Design the lower cover of a toy quadcopter's front left arm, which also has to stand the aircraft on the ground 28.8 mm below the plane where it meets the upper cover; x runs outward from the rotor axis and z up from that plane. It takes half of a 7 × 16 mm motor lying on the plane with its front face at x −8, a 9.4 mm gear that reaches down to z −2.6, a 3 × 2.5 mm bush with its 3.8 × 0.4 mm flange facing up at z −2.76, 1.2 × 4 mm thread-forming screws at (−8.3, ±6), (8.7, 0) and (−47.4, 0), and a 4.05 mm pivot at (−52.7, 1.5) with 3.1 mm free below the plane. A sprung tooth with a 0.5 mm wide tip and 55° flanks reaches 0.55 mm inside a 5.9 mm radius round the pivot, at 208.5° from the x axis when open and 92.7° when folded; open, the arm stops against a buttress of the body, which meets its edge from (−50.4, −4.2) to (−49.7, −4.6); a 1 m fall may bring 0.6 J onto this arm, and 200,000 are needed a year.

ABS, injection moulded, lets the arm and its leg be one piece, with no joint to break in a fall.

The leg starts 7.6 × 8.4 mm under the pod and tapers to 3.1 × 5.2 mm at the ground. It is an open channel with walls of about 1 mm, facing the body. That keeps it light, and one slide in the mould can form the hollow from the side. Whether it stands 0.6 J is to be tested.

The bush sits in a 2.96 mm bore that runs into the top of the leg, with a closed floor 0.14 mm under it. Its flange rests on the rim of the bore, so a push on the rotor goes through the flange into the leg. The motor lies in two ribs bored to 6.91 mm, which grip when the screws are tight. The screws form their own thread in 0.95 mm holes, and a peg at (−33, −2.6) lines up the upper cover.

The root is 3.0 mm deep. Its two notches are 0.75 mm deep, 0.2 more than the tooth's reach, so the tooth wedges on its flanks without play.

The part in CadQuery (millimetres):

```python
"""Front arm bottom A."""

import math
import cadquery as cq

SIDE_WALL = 1.0
DRAFT = 1.0
POST_DRAFT = 0.7
CHAMFER = 0.3
SMALL_PILOT = 0.95
UPPER_SEAM = 25.7
SWEEP, FOLD = 28.5, 115.8  # folded, an ear of the pod lies on the side of the body
PIVOT_BORE = 4.15
ROOT_RADIUS, ROOT_HALF, ROOT_PLAY, SLEEVE_RADIUS, RIM_RADIUS = 5.9, 3.0, 0.1, 3.0, 4.7
FRONT_Z = UPPER_SEAM + ROOT_PLAY + ROOT_HALF
DETENT_ANGLE = 180 + SWEEP
DETENT_TIP = 0.5
DETENT_DEPTH = 0.55
DETENT_FLANK = 55
FINGER_GAP = 0.2
ARM_LENGTH, HINGE_OFFSET = 52.7, 1.5
HINGE = (-ARM_LENGTH, HINGE_OFFSET)
BEAM_HALF, BORE_HALF, DECK_HALF, DECK_Z = 4.6, 3.55, 2.7, 4.6
DECK_START, DECK_SLANT, DECK_RAMP = -40.7, 0.48, 1.3
LOBE_ANGLES = (72, 222)
WIRE_ANGLES = (60, 203)
ROOT_NECK, ROOT_SHOULDER = (0, -4.2), (3, -BEAM_HALF - HINGE_OFFSET)  # from the hinge
POD_RADIUS = 7.3
POD_ROOM = 6.3
EARS = [(-8.3, 6.0), (-8.3, -6.0), (8.7, 0)]
EAR_DIAMETER = 3.2
ROOT_SCREW = (-47.4, 0)
ARM_PEG = (-33, -2.6)
VENTS, VENT_WIDTH, VENT_SPAN, VENT_END = (-15.6, -19.3, -23.0), 1.5, (1.6, 3.4), 4.4
LEG_TOP = [(-1.8, -4.2), (3.4, -4.2), (5.8, -1.8), (5.8, 1.8), (3.4, 4.2), (-1.8, 4.2)]
LEG_TIP = [(0.6, -2.6), (2.4, -2.6), (3.7, -1.3), (3.7, 1.3), (2.4, 2.6), (0.6, 2.6)]
MOTOR_DIAMETER = 7
MOTOR_LENGTH = 16
MOTOR_X = -8
CRADLES, CRADLE_GRIP, MOTOR_PLAY = (-9.2, -21.2), 0.09, 0.3  # the play lies between the can and the stop behind it
PINION_TIP = 1.7
CROWN_BACK = 2.6
BUSH_OUTER = 3.0
BUSH_COLLAR = 0.4
BUSH_SEAT = 2.96
END_PLAY = 0.16
LOWER_BUSH_Z = -CROWN_BACK - END_PLAY
SEAT_FLOOR = (-5.4, -6.3)


def tan(degrees):
    return math.tan(math.radians(degrees))


def polar(radius, degrees, about=(0, 0)):
    return (about[0] + radius * math.cos(math.radians(degrees)), about[1] + radius * math.sin(math.radians(degrees)))


def corners(x0, x1, y0, y1):
    return [(x0, y0), (x1, y0), (x1, y1), (x0, y1)]


def inset(points, by):
    """The polygon with each side moved inward."""
    sides = list(zip(points, points[1:] + points[:1]))
    turn = math.copysign(1, sum(a[0] * b[1] - b[0] * a[1] for a, b in sides))
    normals = [cq.Vector(a[1] - b[1], b[0] - a[0], 0).normalized() * turn for a, b in sides]
    moves = [(m + n) * (by / (1 + m.dot(n))) for m, n in zip(normals[-1:] + normals, normals)]
    return [(x + move.x, y + move.y) for (x, y), move in zip(points, moves)]


def outline(points, z):
    return cq.Wire.makePolygon([cq.Vector(x, y, z) for x, y in points], close=True)


def loft(*outlines):
    return cq.Workplane(obj=cq.Solid.makeLoft(list(outlines), True))


def prism(points, height, draft=0):
    """A polygon on the ground that narrows by its draft toward its top."""
    return cq.Workplane("XY").polyline(points).close().extrude(height, taper=draft)


def post(at, diameter, z0, z1, draft=POST_DRAFT):
    """A round post or core pin of that diameter at z0, narrowing toward z1."""
    base, way, height = cq.Vector(*at, z0), cq.Vector(0, 0, math.copysign(1, z1 - z0)), abs(z1 - z0)
    if not draft:
        return cq.Workplane(obj=cq.Solid.makeCylinder(diameter / 2, height, base, way))
    return cq.Workplane(obj=cq.Solid.makeCone(diameter / 2, diameter / 2 - height * tan(draft), height, base, way))


def lead_in(at, diameter, z, way, size=CHAMFER):
    """The chamfer at the mouth of a bore that runs up (1) or down (-1) from z."""
    return post(at, diameter + 2 * size, z, z + way * (size + 0.1), 45)


def sector(about, r0, r1, a0, a1, height):
    """Part of a ring between two angles."""
    middle = (a0 + a1) / 2
    return (
        cq.Workplane("XY")
        .moveTo(*polar(r0, a0, about))
        .lineTo(*polar(r1, a0, about))
        .threePointArc(polar(r1, middle, about), polar(r1, a1, about))
        .lineTo(*polar(r0, a1, about))
        .threePointArc(polar(r0, middle, about), polar(r0, a0, about))
        .close()
        .extrude(height)
    )


def detent_tooth(deeper=0):
    """The outline of the tooth, or of its deeper notch, on the -x side of a hinge."""
    tip, base = -ROOT_RADIUS + DETENT_DEPTH, -ROOT_RADIUS - FINGER_GAP - 0.1
    half = lambda x: DETENT_TIP / 2 + (tip - x) / tan(DETENT_FLANK)
    return [(x, side * half(x)) for side in (1, -1) for x in (base, tip + deeper)[::side]]


def at_hinge(x, y):
    return (HINGE[0] + x, HINGE[1] + y)


def deck_plan(half, start, end):
    """The raised deck's outline: its end at the root is slanted to lie along the body when folded."""
    return [(start - half * DECK_SLANT, -half), (end, -half), (end, half), (start + half * DECK_SLANT, half)]


def arm_room():
    """The hollow of an arm half, drawn upward: beam, wire way round the pivot, and the seats of the motor."""
    motor_back = MOTOR_X - MOTOR_LENGTH - MOTOR_PLAY
    ridge = ROOT_HALF - SIDE_WALL
    wire_way = [at_hinge(*polar(SLEEVE_RADIUS + 0.1, 60)), at_hinge(3.3, 0.7), at_hinge(8.5, 0.7),
                at_hinge(8.5, 2), at_hinge(3.8, 2), at_hinge(*polar(RIM_RADIUS - 0.1, 70))]
    room = (
        prism(corners(ROOT_SCREW[0] + 2.3, MOTOR_X, -BORE_HALF, BORE_HALF), ridge, DRAFT)
        .union(loft(
            outline(deck_plan(BORE_HALF - 0.04, DECK_START - 0.6, MOTOR_X), ridge),
            outline(deck_plan(BORE_HALF - 0.05, DECK_START - 0.3, MOTOR_X), ridge + 0.5),
            outline(deck_plan(DECK_HALF - 0.45, DECK_START + 0.7, MOTOR_X), BORE_HALF),
        ))
        .union(prism(wire_way, ridge))
        .union(sector(HINGE, SLEEVE_RADIUS, RIM_RADIUS, *WIRE_ANGLES, ridge))
    )
    # cradles, which the screws draw tight on the can, and the stop behind the motor
    for x, diameter in (*((x, MOTOR_DIAMETER - CRADLE_GRIP) for x in CRADLES), (motor_back - 0.5, MOTOR_DIAMETER - 2)):
        can = cq.Workplane("YZ", origin=(x - 1, 0, 0)).circle(diameter / 2).extrude(2)
        room = room.cut(prism(corners(x - 0.5, x + 0.5, -BEAM_HALF, BEAM_HALF), DECK_Z).cut(can))
    room = room.cut(post(ARM_PEG, 3.4, DECK_Z, 0))
    pinion = (
        cq.Workplane("YZ", origin=(MOTOR_X - 0.5, 0, 0))
        .circle(PINION_TIP + 0.4)
        .extrude(-POD_ROOM + 1 - (MOTOR_X - 0.5))
    )
    return room.union(pinion)


def arm_half():
    """What the upper and the lower half share, drawn upward."""
    first, last = LOBE_ANGLES
    edge = BEAM_HALF - ROOT_HALF * tan(DRAFT / 2)
    half = (
        cq.Workplane("XY")
        .moveTo(*polar(ROOT_RADIUS, first, HINGE))
        .threePointArc(polar(ROOT_RADIUS, 150, HINGE), polar(ROOT_RADIUS, last, HINGE))
        .lineTo(*at_hinge(*ROOT_NECK))
        .lineTo(*at_hinge(*ROOT_SHOULDER))
        .lineTo(-4, -BEAM_HALF)
        .lineTo(-4, BEAM_HALF)
        .lineTo(HINGE[0] + 4.4, BEAM_HALF)
        .close()
        .extrude(ROOT_HALF, taper=DRAFT / 2)
        .union(loft(
            outline(deck_plan(edge, DECK_START - DECK_RAMP, -4), ROOT_HALF),
            outline(deck_plan(DECK_HALF, DECK_START, -5.2), DECK_Z),
        ))
    )
    vents = (
        cq.Workplane("XY", origin=(0, 0, ROOT_HALF + 2))
        .pushPoints([(x, side * sum(VENT_SPAN) / 2) for x in VENTS for side in (1, -1)])
        .rect(VENT_WIDTH, VENT_SPAN[1] - VENT_SPAN[0])
        .extrude(-3.5)
        .edges("|Z")
        .fillet(0.5)
    )
    # each vent runs on down the bevel, to a ledge
    ledges = (
        cq.Workplane("XY", origin=(0, 0, ROOT_HALF + 2))
        .pushPoints([(x, side * (VENT_SPAN[0] + 1 + VENT_END) / 2) for x in VENTS for side in (1, -1)])
        .rect(VENT_WIDTH, VENT_END - VENT_SPAN[0] - 1)
        .extrude(-1.9)
        .edges("|Z")
        .fillet(0.3)
    )
    return (
        half.cut(vents)
        .cut(ledges)
        .cut(post(HINGE, PIVOT_BORE, 0, ROOT_HALF, 0))
        .cut(lead_in(HINGE, PIVOT_BORE, ROOT_HALF, -1))
    )


def ears(height):
    """The three screw ears of a pod, each tied to its wall."""
    plan = cq.Workplane("XY")
    for x, y in EARS:
        root = (x + 2, y * 0.6) if y else (POD_RADIUS - 0.5, 0)
        dx, dy = root[0] - x, root[1] - y
        plan = (
            plan.pushPoints([(x + dx / 2, y + dy / 2)])
            .slot2D(math.hypot(dx, dy) + EAR_DIAMETER, EAR_DIAMETER, math.degrees(math.atan2(dy, dx)))
            .extrude(height, taper=DRAFT)
        )
    return plan


def arm_bottom():
    """The lower half without its leg. It is drawn upward and mirrored to lie under the plane."""
    seat = BUSH_COLLAR - LOWER_BUSH_Z
    peg = post(ARM_PEG, 1.2, 0, -1.5, 0).faces("<Z").edges().chamfer(CHAMFER)
    pilots = cq.Workplane("XY").pushPoints([*EARS, ROOT_SCREW]).circle(SMALL_PILOT / 2).extrude(DECK_Z)
    bottom = (
        arm_half()
        .union(post((0, 0), 2 * POD_RADIUS, 0, DECK_Z, DRAFT))
        .union(ears(DECK_Z - 0.4))
        .cut(arm_room())
        .cut(post((0, 0), 2 * POD_ROOM, 0, BORE_HALF, DRAFT))
        .union(post((0, 0), BUSH_OUTER + 2 * SIDE_WALL, DECK_Z - 0.5, seat))
        .union(peg)
        .cut(pilots)
    )
    for a in (DETENT_ANGLE, DETENT_ANGLE - FOLD):
        notch = prism(detent_tooth(deeper=0.2), ROOT_HALF)
        bottom = bottom.cut(notch.rotate((0, 0, 0), (0, 0, 1), a - 180).translate((*HINGE, 0)))
    return bottom.mirror("XY")


def leg_channel():
    """The hollow of a front leg, open toward the body."""
    levels, reach = [], POD_RADIUS + 2
    for plan, z in ((LEG_TOP, -DECK_Z), (LEG_TIP, -FRONT_Z)):
        inner = inset(plan, SIDE_WALL + 0.05)[1:5]
        flare = (inner[0][0] + reach) * tan(DRAFT)
        levels.append(outline([(-reach, inner[0][1] - flare), *inner, (-reach, inner[-1][1] + flare)], z))
    ceiling = [(-reach - 1, SEAT_FLOOR[1] + 0.2), (POD_RADIUS, SEAT_FLOOR[1] - 0.2), (POD_RADIUS, -FRONT_Z - 1), (-reach - 1, -FRONT_Z - 1)]
    return loft(*levels).intersect(cq.Workplane("XZ", origin=(0, 9, 0)).polyline(ceiling).close().extrude(18))


def make_front_arm_bottom_a():
    return (
        arm_bottom()
        .union(loft(outline(LEG_TOP, -DECK_Z), outline(LEG_TIP, -FRONT_Z)))
        .union(post((0, 0), BUSH_OUTER + 2 * SIDE_WALL, -DECK_Z, SEAT_FLOOR[1] - 0.5))
        .cut(leg_channel())
        # the seat of the lower bush reaches down into the top of the leg
        .cut(post((0, 0), BUSH_SEAT, 0, SEAT_FLOOR[0], 0))
        .cut(lead_in((0, 0), BUSH_SEAT, LOWER_BUSH_Z - BUSH_COLLAR, -1, 0.15))
    )


result = make_front_arm_bottom_a()
```
